- Holds stator, rear shaft bearing and brake of a robot joint's motor. Datum: front face and axis; z runs rearward.
- Stator: 69.96 mm across, bonded, stack from z = 5.5 to 25.5, windings 3 mm beyond each end.
- Front bearing plate: pilot 69.99 mm, 1.5 long.
- Rear bearing: 30 × 37 × 4, front at z = 29.5, bonded.
- Brake: on a face at z = 34.5; pilot bore 40 mm, 1.5 deep; three M3 on a 63 mm circle at 60°, 180° and 300°.
- Joint casting: bore 90 mm, shoulder at z = 4, then a neck of 77 mm. Twelve M3 screws on an 84 mm circle, from 0°, clamp gear, plate and this piece to the shoulder; a 3 mm pin at 195°.
- Motor leads leave at 115°, with a plug that needs 10 mm, and pass the neck as the motor is pushed in from the front.
- The gear's 107 N m passes through the clamped faces.
- 1,200 a year.

Everything here hangs on one axis, so I turn the piece from 6061-T6 in two chuckings. The front pilot and the stator share one 70 mm bore, held to H6, which keeps the shaft's front end central in the stator.

A 3 mm wall gives 76 mm outside and 0.5 mm clearance in the neck. The flange is 4 mm thick and 89.6 mm across, clear of the casting's bore. It takes the twelve screws and the pin, and carries the gear's torque as a clamped ring.

A 0.8 mm step stops the stator at z = 25.5. The floor is 5 mm thick and holds the bearing in a 37.02 mm seat, which leaves room for the bond. Behind it a boss of 39.96 mm, 1.2 mm high, centres the brake.

A 10 mm side hole lets the plug out. From there a flute 2.4 mm deep runs to the rear and takes the leads while the motor slides through the neck.

The part in build123d (millimetres):

```python
"""Shoulder motor housing. z = 0 is the front of the joint casting, which the comments call the housing; this piece's front face, the brief's datum, lies at z = 29.5."""

from dataclasses import dataclass
from math import cos, radians, sin
from build123d import *

BAND_T = 0.7
MOUTH_WALL = 7
SLIP = 0.04
SPIGOT_PLAY = 0.04
CLOSE, JOURNAL_GRIP = 0.01, 0.006  # play of the pilots that centre motor and output on the gear, and of floating rings; grip of pressed rings
LEAD = 0.5  # lead-in chamfers
PILLAR_STEP = 15  # between the seats on the seam's high and low side
GEAR_FACE = -3  # the gear's output face, ahead of the housing's front
PLATE = 3.5
PLATE_PILOT = 1.5
FLOOR = 5
BEARING_W, WINDING, WAVE_SPRING, LIP = 4, 3, 1.5, 1
KEY_L = 6
SHAFT_NOSE = 7
CAM_HUB = 7
BRAKE_HUB_WALL = 3.6  # at the corners of the hub's square
INDEX_PIN = 3
BRAKE_PILOT = 1.2
SHIELD = 1
STANDOFF = 8
SHIM = 1  # under each standoff; chosen from 0.5 to 1.5 in steps of 0.1, by a depth gauge from the standoffs' tops to the output's disc
BRAKE_SCREWS = (60, 180, 300)
MOTOR_LEAD_AT = 115
LEAD_HOLE = 10
READ_GAP = 1.4
DISC_LIP = 0.8
DISC_FLOOR = 2.5
FLUTE_D, FLUTE_DEPTH = 6, 2.4  # the motor's leads lie in it while they pass the housing's neck
CLEAR = {2: 2.2, 3: 3.4, 4: 4.5, 6: 6.6, 8: 9}


def evenly(count, first=0.0):
    return [first + 360 * k / count for k in range(count)]


@dataclass(frozen=True)
class Size:
    """One size of joint. z runs along its axis from the housing's front to the cap, +x along the side branch."""

    name: str
    d: float  # housing
    centre: float  # z of the branch's axis
    branch: float  # axis to the branch's face
    top: float  # z of the cap's top
    cap: float  # height of the cap at the axis
    cap_screws: tuple
    pillar: int  # from the cap's top to its upper seats
    screws: int  # of a coupling
    gear: int  # catalogue size of the hat-type strain wave unit
    gear_d: float
    gear_l: float
    spline_l: float
    gear_screw: int
    gear_holes: tuple  # in its flexspline, in its circular spline
    stator_d: float  # frameless motor
    stator_bore: float
    stack: float
    shaft_d: float
    nose_d: float  # under seal and wave generator; the front bearing passes over it
    tube_d: float
    brake_l: float
    brake_screw: int

    r = property(lambda j: j.d / 2)
    mouth_r = property(lambda j: j.r - MOUTH_WALL)
    spigot_r = property(lambda j: j.mouth_r - SPIGOT_PLAY / 2)
    seat_r = property(lambda j: j.r - BAND_T)  # under the band
    collar_r = property(lambda j: j.r - 3)
    seam = property(lambda j: j.top - j.cap)
    pillar_at = property(lambda j: j.r - 6.5)
    gear_circle = property(lambda j: j.gear_d - 6)
    spline_d = property(lambda j: j.gear_d - 20)
    output_circle = property(lambda j: j.spline_d - (8 if j.gear == 20 else 6))
    flex_r = property(lambda j: round(j.gear * 1.27, 1))  # the size is the pitch circle in tenths of an inch
    race_r = property(lambda j: j.spline_d / 2 + 1)
    front_o_ring = property(lambda j: round(2 * j.flex_r + 1.8))
    rear_o_ring = property(lambda j: j.spline_d + 4)
    nose_r = property(lambda j: (j.nose_d - CLOSE) / 2)
    nut_thread = property(lambda j: j.tube_d + 5)  # M22x1, M20x1, M17x1
    hub_r = property(lambda j: j.shaft_d / 2 + BRAKE_HUB_WALL)
    journal_r = property(lambda j: (j.shaft_d + JOURNAL_GRIP) / 2)
    bearing_r = property(lambda j: j.shaft_d / 2 + 3.5)
    brake_pilot_r = property(lambda j: j.bearing_r + 1.5)
    tube_seat_r = property(lambda j: (j.tube_d + 6 + 2 * CLOSE) / 2)
    case_r = property(lambda j: j.stator_d / 2 + 3)  # motor housing
    shield_r = property(lambda j: j.case_r - 1)
    brake_circle = property(lambda j: j.stator_d - 7)
    z_race = property(lambda j: GEAR_FACE + j.spline_l)
    z_plate = property(lambda j: GEAR_FACE + j.gear_l)
    z_seal = property(lambda j: j.z_front - WAVE_SPRING - LIP - BEARING_W)
    z_front = property(lambda j: j.z_case + PLATE_PILOT - BEARING_W)  # front bearing
    z_case = property(lambda j: j.z_plate + PLATE)
    z_shoulder = property(lambda j: j.z_race + j.gear_screw - 7)
    z_stack = property(lambda j: j.z_case + PLATE_PILOT + 1 + WINDING)
    z_lead = property(lambda j: j.z_stack + j.stack + WINDING / 2)
    z_floor = property(lambda j: j.z_stack + j.stack + WINDING + 1)
    z_brake = property(lambda j: j.z_floor + FLOOR)
    z_shield = property(lambda j: j.z_brake + j.brake_l)
    z_tail = property(lambda j: j.z_shield + 4)  # end of the motor shaft
    z_hub = property(lambda j: j.z_tail - DISC_FLOOR)  # end of the brake hub
    z_board = property(lambda j: j.z_shield + SHIELD + SHIM + STANDOFF)
    z_disc = property(lambda j: j.z_board - READ_GAP)
    z_tube = property(lambda j: j.z_disc - DISC_LIP)  # end of the output tube
    keys = property(lambda j: ((j.nose_d / 2, SHAFT_NOSE + CAM_HUB - KEY_L / 2), (j.shaft_d / 2, j.z_brake + 5)))  # radius, z
    bolts = property(lambda j: evenly(j.gear_holes[0]))
    index = property(lambda j: [180 + 180 / j.gear_holes[0]])
    output_bolts = property(lambda j: evenly(j.gear_holes[1], 90 / j.screws))  # some catalogues space these unevenly

    @property
    def coupling(self):
        """Angles of the radial screws; one pair stands closer, so that a coupling fits one way only."""
        even = evenly(self.screws, 180 / self.screws)
        return [even[0] - 3, *even[1:-1], even[-1] + 3]

    @property
    def pillars(self):
        """Angle of each cap screw, and z of its seat in the housing."""
        return [(a, self.top - self.pillar - PILLAR_STEP * (cos(radians(a)) < 0)) for a in self.cap_screws]


LARGE = Size("Shoulder", d=98, centre=58, branch=68, top=126, cap=24.5, cap_screws=(45, 135, 225, 315), pillar=19, screws=12,
             gear=20, gear_d=90, gear_l=29, spline_l=8.5, gear_screw=35, gear_holes=(12, 16),
             stator_d=70, stator_bore=44, stack=20, shaft_d=30, nose_d=28, tube_d=17, brake_l=19.5, brake_screw=25)
DOWN = (Align.CENTER, Align.CENTER, Align.MAX)


def polar(r, angle, z=0.0):
    return Vector(r * cos(radians(angle)), r * sin(radians(angle)), z)


def outline(points, plane=Plane.XZ):
    """A closed sketch. A third number is the radius of the arc that ends at that point, + clockwise."""
    with BuildSketch(plane, mode=Mode.PRIVATE) as sketch:
        with BuildLine():
            for a, b in zip(points, [*points[1:], points[0]]):
                RadiusArc(a[:2], b[:2], b[2]) if len(b) == 3 else Line(a[:2], b)
        make_face()
    return sketch.sketch


def turned(points, mode=Mode.ADD):
    """Revolves a half section of (r, z) about z."""
    revolve(outline(points), Axis.Z, mode=mode)


def on_circle(d, angles, z, way=1):
    """Places on a bolt circle; each looks out of the work along way * z."""
    return [Pos(polar(d / 2, a, z)) * Rot(0 if way > 0 else 180, 0, 0) for a in angles]


def round_about(r, angles, z):
    """Places on a cylinder, looking outward."""
    return [Rot(0, 0, a) * Pos(r, 0, z) * Rot(0, 90, 0) for a in angles]


def holes(places, d, depth, above=0.0):
    with Locations(*[p * Pos(0, 0, above) for p in places]):
        Cylinder(d / 2, depth + above, align=DOWN, mode=Mode.SUBTRACT)


def closed(outside, bore):
    return [*outside, *bore[::-1]]


def motor_housing_profile(j):
    """Its rim is clear of the housing's bore. The rear bearing is bonded against its shoulder; the pilot behind it centres the brake."""
    rim, stator, seat, stack_end = j.gear_d / 2 - 0.2, j.stator_d / 2, j.bearing_r + CLOSE, j.z_stack + j.stack
    pilot, rear = j.brake_pilot_r - SLIP / 2, j.z_brake + BRAKE_PILOT
    outside = [(rim, j.z_case), (rim, j.z_shoulder - LEAD), (rim - LEAD, j.z_shoulder), (j.case_r, j.z_shoulder), (j.case_r, j.z_brake - 1), (j.case_r - 1, j.z_brake),
               (pilot, j.z_brake), (pilot, rear - 0.3), (pilot - 0.3, rear)]
    bore = [(stator + 0.3, j.z_case), (stator, j.z_case + 0.3), (stator, stack_end), (stator - 0.8, stack_end), (stator - 0.8, j.z_floor), (seat + 0.3, j.z_floor),
            (seat, j.z_floor + 0.3), (seat, j.z_floor + BEARING_W), (j.bearing_r - 1, j.z_floor + BEARING_W), (j.bearing_r - 1, rear)]
    return outside, bore


def lead_hole_place(j):
    return round_about(j.case_r, [MOTOR_LEAD_AT], j.z_floor - LEAD_HOLE / 2 - 0.2)


def flute_place(j):
    return [Pos(polar(j.case_r - FLUTE_DEPTH + FLUTE_D / 2, MOTOR_LEAD_AT, j.z_brake))]


j = LARGE

with BuildPart() as housing:
    turned(closed(*motor_housing_profile(j)))
    holes(on_circle(j.gear_circle, j.bolts, j.z_case, -1), CLEAR[3], j.z_shoulder - j.z_case)
    holes(on_circle(j.gear_circle, j.index, j.z_case, -1), INDEX_PIN, j.z_shoulder - j.z_case)
    holes(on_circle(j.brake_circle, BRAKE_SCREWS, j.z_brake), 3, FLOOR)
    holes(lead_hole_place(j), LEAD_HOLE, 5)
    holes(flute_place(j), FLUTE_D, j.z_brake - j.z_lead)

result = housing.part
```
